A mower's caster turns in an upright head tube, and a sloping frame rail is welded to the side of that tube. The corner above the rail needs stiffening.

Measured from the head tube's axis and its lower end:
- the head tube is 64 mm across and 143 mm tall;
- the rail is 40 mm across; its centre line meets the axis at 72 mm height and rises 0.36 mm for each mm outward;
- a soft plug covers the head tube's top, so stay below 143 mm.

In a bump the caster pushes up with 2 kN, up to 69 mm beyond the axis. At the head tube's face, 32 mm from the axis, that bends the joint with 202 N m. Both tubes are steel, and the mower lives outdoors. Two are needed for each mower, 2,000 a year.

At the head tube the rail alone is about 43 mm deep, so 202 N m loads the top of its weld with 4.7 kN. A plate in the upper corner raises the joint's depth to 76 mm and brings that down to 2.7 kN.

I make it from 5 mm S235, laser-cut and flat, since it only works in its own plane and welds readily to the frame. It reaches 84 mm out from the head tube's face. Its lower edge follows the rail's crown and its upper edge is level, 5 mm below the head tube's top, which leaves room for the weld and the plug. The far end stops at 3 mm high, because a sharp point would burn away under the torch.

The part in CadQuery (millimetres):

```python
"""Rail gusset. It fills the corner between head tube and rail; x runs from the head tube's middle, and y runs up from the ground, which lies 290 below the head tube's lower end."""

import math
import cadquery as cq

RAIL_D = 40
CASTER_X, CASTER_Y = -1050, 462
HEAD_TUBE_D = 64
RAIL_Y, RAIL_Z = 345, 447
LOWER_Y = 275
LOWER_Z = 335
RAIL_PATH = [(CASTER_X, CASTER_Y, 362), (-845, RAIL_Y, RAIL_Z), (-300, RAIL_Y, RAIL_Z), (-252, LOWER_Y, LOWER_Z)]
RAIL_GUSSET_T, RAIL_GUSSET_Z = 5, 428


a, b = RAIL_PATH[:2]
rise, near = (b[2] - a[2]) / math.dist(a[:2], b[:2]), HEAD_TUBE_D / 2
crown = a[2] + RAIL_D / 2 * math.hypot(1, rise)
far = (RAIL_GUSSET_Z - 3 - crown) / rise

result = (
    cq.Workplane("XY")
    .polyline([(near, crown + near * rise), (far, RAIL_GUSSET_Z - 3), (far, RAIL_GUSSET_Z), (near, RAIL_GUSSET_Z)])
    .close()
    .extrude(RAIL_GUSSET_T / 2, both=True)
)
```
